- Needed: 300 a year, for the left side of a fogging robot.
- Job: carry the front castor from the wheel carrier, as the front half of a rocker that swings 5 degrees each way.
- Datum: centre of the castor's mounting plate, at its top face; x outboard, y to the rear, z up.
- Castor: four M5 screws from below at x ±25.75, y ±30.75.
- Carrier: flat face at x +50. M6 screws at y +66, z +32 and +73; 6 mm dowels at y +66, z +42 and +63.
- Spring strut: M6 shoulder screw from inboard at y +9, z +42.
- Pivot axis: y +105, z +55.
- Load: up to 520 N, rearward and up, through the castor's axle, 62.5 mm below the plate, when it strikes a 10 mm sill.
- Room: the chassis plate, z 0 to +5, is open for x −41 to +40 ahead of y +49, and for x +40 to +54 ahead of y +26.

The castor needs a level seat and the carrier an upright one, so one right-angle fold in 8 mm S235 joins them without welding. The thickness also takes the M5 and M6 threads directly.

The pad is 63 × 78 mm and lies on top of the castor's plate. The fold is only 40 mm wide and ends at y +17, because the opening in the chassis plate narrows there. Behind it the web's lower edge rises clear of the plate, so the arm can swing.

Even taken as wholly upward, the 520 N acts 46 mm inboard of the web: 24 N m. Over 40 × 8 mm, 427 mm³, that bends it to 56 MPa. The push on the wheel below adds twist; I estimate a peak of 160 MPa, to be tested, against 235 MPa yield.

Two dowels place the arm on the carrier, so the screws only clamp. Powder coating protects it near the wet floor. The tapped holes and the dowel holes are masked for it: the dowels have only 0.1 mm of play, which the coating would fill.

CAD program (FreeCAD, mm):

```python
"""Left castor arm. The origin is on the floor at the robot's axis; the brief's datum lies at (94, -169, 100), with its axes the same way."""

import math

import FreeCAD as App
import Part
from FreeCAD import Vector

PLATE_Z = 100
CARRIER_T, CARRIER_X = 32, 160
CASTOR_X = 94
CASTOR_Y = 169
CASTOR_HOLES = (61.5, 51.5)
NOSE_Y = -114
NOSE_Z = (124, 181)
ARM_T, ARM_BEND_R, ARM_BEND_Y, ARM_END_Y, ARM_PAD = 8, 10, (-192, -152), -91, (63, 78)
ARM_FRONT_Z, ARM_THROAT_Z, ARM_THROAT_R = 152, 131, 10
ARM_HOLE_Y, ARM_SCREW_Z, ARM_DOWEL_Z, DOWEL = -103, (132, 173), (142, 163), (6, 16)
STRUT_Y = -160
STRUT_Z = 142


def rounded(corners):
    """A face through corners (point, radius)."""
    points = [p for p, radius in corners]
    bends = []
    for (p, radius), previous, following in zip(corners, points[-1:] + points[:-1], points[1:] + points[:1]):
        before, after = (previous - p).normalize(), (following - p).normalize()
        half = (math.pi - before.getAngle(after)) / 2
        reach = radius * math.tan(half)
        middle = p + (before + after).normalize() * (radius / math.cos(half) - radius)
        bends.append((p + before * reach, middle, p + after * reach, radius))
    edges = []
    for (start, middle, end, radius), following in zip(bends, bends[1:] + bends[:1]):
        if radius > 0:
            edges.append(Part.Arc(start, middle, end).toShape())
        if (following[0] - end).Length > 1e-6:
            edges.append(Part.LineSegment(end, following[0]).toShape())
    return Part.Face(Part.Wire(edges))


def four(x, y, at=(0, 0)):
    return [(at[0] + i * x, at[1] + j * y) for i in (1, -1) for j in (-1, 1)]


CASTOR_SCREWS = four(CASTOR_HOLES[1] / 2, CASTOR_HOLES[0] / 2, (CASTOR_X, -CASTOR_Y))
ARM_SCREWS, ARM_DOWELS = ([(ARM_HOLE_Y, z) for z in heights] for heights in (ARM_SCREW_Z, ARM_DOWEL_Z))
ARM_TAPS = [*ARM_SCREWS, (STRUT_Y, STRUT_Z)]  # M6
ARM_X = CARRIER_X - CARRIER_T / 2

(front, back), (low, high), knee = ARM_BEND_Y, NOSE_Z, PLATE_Z + ARM_T + ARM_BEND_R

# folded strip, up to the knee
strip = rounded([(Vector(x, back, z), radius) for x, z, radius in (
    (CASTOR_X, PLATE_Z, 0),
    (ARM_X, PLATE_Z, ARM_BEND_R + ARM_T),
    (ARM_X, knee, 0),
    (ARM_X - ARM_T, knee, 0),
    (ARM_X - ARM_T, PLATE_Z + ARM_T, ARM_BEND_R),
    (CASTOR_X, PLATE_Z + ARM_T, 0),
)]).extrude(Vector(0, front - back, 0))

# web
web = rounded([(Vector(ARM_X, y, z), radius) for y, z, radius in (
    (front, knee, 0),
    (back, knee, 0),
    (back, ARM_THROAT_Z, ARM_THROAT_R),
    (NOSE_Y, low, 20),
    (ARM_END_Y, low, 5),
    (ARM_END_Y, high, 5),
    (NOSE_Y - 10, high, 20),
    (front, ARM_FRONT_Z, 8),
)]).extrude(Vector(-ARM_T, 0, 0))

# pad for the castor
pad = Part.makeBox(*ARM_PAD, ARM_T, Vector(CASTOR_X - ARM_PAD[0] / 2, -CASTOR_Y - ARM_PAD[1] / 2, PLATE_Z))
pad = pad.makeFillet(6, [e for e in pad.Edges if abs(e.Length - ARM_T) < 1e-6])

holes = [
    Part.makeCylinder(d / 2, ARM_T + 2, Vector(ARM_X - ARM_T - 1, y, z), Vector(1, 0, 0))
    for d, places in ((6, ARM_TAPS), (DOWEL[0] + 0.1, ARM_DOWELS))
    for y, z in places
]
holes += [Part.makeCylinder(2.5, ARM_T + 2, Vector(x, y, PLATE_Z - 1)) for x, y in CASTOR_SCREWS]

arm = strip.multiFuse([web, pad]).removeSplitter()
result = arm.cut(Part.makeCompound(holes)).removeSplitter()
Part.show(result)
```
